A pool cleaner clings to floor and walls by suction under a flexible skirt round its foot. This is that skirt. Heights are from the floor, radii from the foot's axis.

- It turns freely on a sleeve of 111 mm diameter, between a ring below (top at 10.95 mm, radius 66 mm) and a flange above (underside at 16 mm, radius 59.5 mm).
- Suction of 3 to 9 kPa acts under it; lifting the running cleaner pulls on it with up to 310 N.
- It must follow rough concrete and still let dirt in at its edge.
- Two hinged wings rest on it and must slide over it as it turns; their rounded lower edges come down to about 10 mm, the rear one at some 122 mm from the axis and the front one at some 130 mm.
- Swept diameter at most 450 mm.
- Chlorinated water and sun. 50,000 a year.

Two things pull apart here: the skirt must bend over rough concrete, yet its middle must not pull out of the groove. One TPU moulding does both by thickness. The hub is 4.6 mm high and runs with 0.6 mm of play round the sleeve. Outside it a shallow cone only 2.5 mm thick falls from 14 mm at the hub to the floor.

The hub reaches 9.9 mm inward over the lower ring and 3.4 mm under the flange, so it stays in when the cleaner is lifted.

Six swept lobes reach 199 mm from the axis, with notches at 158 mm. The separate lobes bend one by one, and the notches shorten the way in for dirt. Low ribs, 0.6 and 0.8 mm high, stiffen the cone; their flanks slope at 20° so that the wings ride over them. Three 6.5 mm holes pierce the cone near the hub.

The model, in FreeCAD:

```python
"""Seal."""

from math import cos, radians, sin, tan

import FreeCAD as App
import Part
from FreeCAD import Vector

PAD_SLEEVE_R = 55.5  # as fitted
SEAL_HOLE_R = PAD_SLEEVE_R + 0.6
SEAL_HUB = (72, 11, 15.6)  # radius, underside, top
SEAL_R = 200
SEAL_THICK = 2.5
SEAL_CONE_Z = 14
LOBES = 6
LOBE_PHASE = 15
LOBE = ((0, 199), (2, 194), (3.2, 181), (5.5, 167), (11, 158), (19, 161), (29, 171), (39, 183), (49, 193), (56, 199))  # angle, radius
SWEPT_RIB = ((20, 71), (37, 124), (48, 166), (57.5, 193))
RIM_RIB = ((-7, 176), (-3, 156), (7, 133), (21, 137), (36, 152), (47.5, 164))
SEAL_RIB = (1.2, 20)  # width of the crest, and the slope of the flanks, which the wings ride over
RIB_HEIGHTS = (0.8, 0.6)
VENTS = (3, 6.5, 88, -103)  # count, diameter, radius, angle


def polar(angle, radius, z=0):
    return Vector(radius * cos(radians(angle)), radius * sin(radians(angle)), z)


def between(rows, at):
    """The row for a value of the first column, by straight lines."""
    a, b = next((a, b) for a, b in zip(rows, rows[1:]) if at <= b[0] or b is rows[-1])
    return [u + (v - u) * (at - a[0]) / (b[0] - a[0]) for u, v in zip(a, b)]


def outline(points):
    """A closed polygon."""
    return Part.makePolygon(points + [points[0]])


def turned(points):
    """A solid of revolution about z, from (radius, height)."""
    profile = Part.Face(outline([Vector(r, 0, z) for r, z in points]))
    return profile.revolve(Vector(0, 0, 0), Vector(0, 0, 1), 360)


def seal_top(radius):
    return between([(SEAL_HUB[0], SEAL_CONE_Z), (SEAL_R, SEAL_THICK)], radius)[1]


def seal_layer(low, high):
    """The seal's cone between two levels measured from its top face."""
    inner, outer = SEAL_HUB[0] - 3, SEAL_R + 10
    return turned([(inner, seal_top(inner) + low), (outer, seal_top(outer) + low), (outer, seal_top(outer) + high), (inner, seal_top(inner) + high)])


def seal_rib(points, height):
    """A low rib on the seal's cone, with shallow flanks and ends that run out."""
    crest, slope = SEAL_RIB
    curve = Part.BSplineCurve()
    curve.interpolate([polar(*p) for p in points])
    path, steps = curve.toShape(), 14
    foot = crest / 2 + (height + 0.6) / tan(radians(slope))
    sections = []
    for k in range(steps + 1):
        u = path.getParameterByLength(path.Length * k / steps)
        at, way = path.valueAt(u), path.tangentAt(u)
        across = Vector(-way.y, way.x, 0)
        z = seal_top(at.Length) - (height + 0.2) * (k in (0, steps))
        profile = [(-foot, -0.6), (foot, -0.6), (crest / 2, height), (-crest / 2, height)]
        sections.append(outline([at + across * x + Vector(0, 0, z + y) for x, y in profile]))
    return Part.makeLoft(sections, True, False, False, 8)


hub_r, hub_low, hub_top = SEAL_HUB
count, vent_d, vent_r, vent_angle = VENTS
turns = [LOBE_PHASE + k * 360 / LOBES for k in range(LOBES)]
ribs = [seal_rib(points, height) for points, height in zip((SWEPT_RIB, RIM_RIB), RIB_HEIGHTS)]

edge = Part.BSplineCurve()
edge.interpolate(Points=[polar(angle + turn, radius, -2) for turn in turns for angle, radius in LOBE], PeriodicFlag=True)
seal = Part.Face(Part.Wire([edge.toShape()])).extrude(Vector(0, 0, 25))
seal = seal.common(seal_layer(-SEAL_THICK, 0))
for rib in ribs:
    seal = seal.multiFuse([rib.rotated(Vector(0, 0, 0), Vector(0, 0, 1), turn) for turn in turns])
seal = seal.fuse(turned([(SEAL_HOLE_R, hub_low), (hub_r - 2, hub_low), (hub_r + 1, hub_low + 1.5), (hub_r - 1, hub_top), (SEAL_HOLE_R + 0.15, hub_top)]))
seal = seal.removeSplitter()
for k in range(count):
    seal = seal.cut(Part.makeCylinder(vent_d / 2, 40, polar(vent_angle + k * 360 / count, vent_r, -20)))

result = seal
Part.show(result)
```
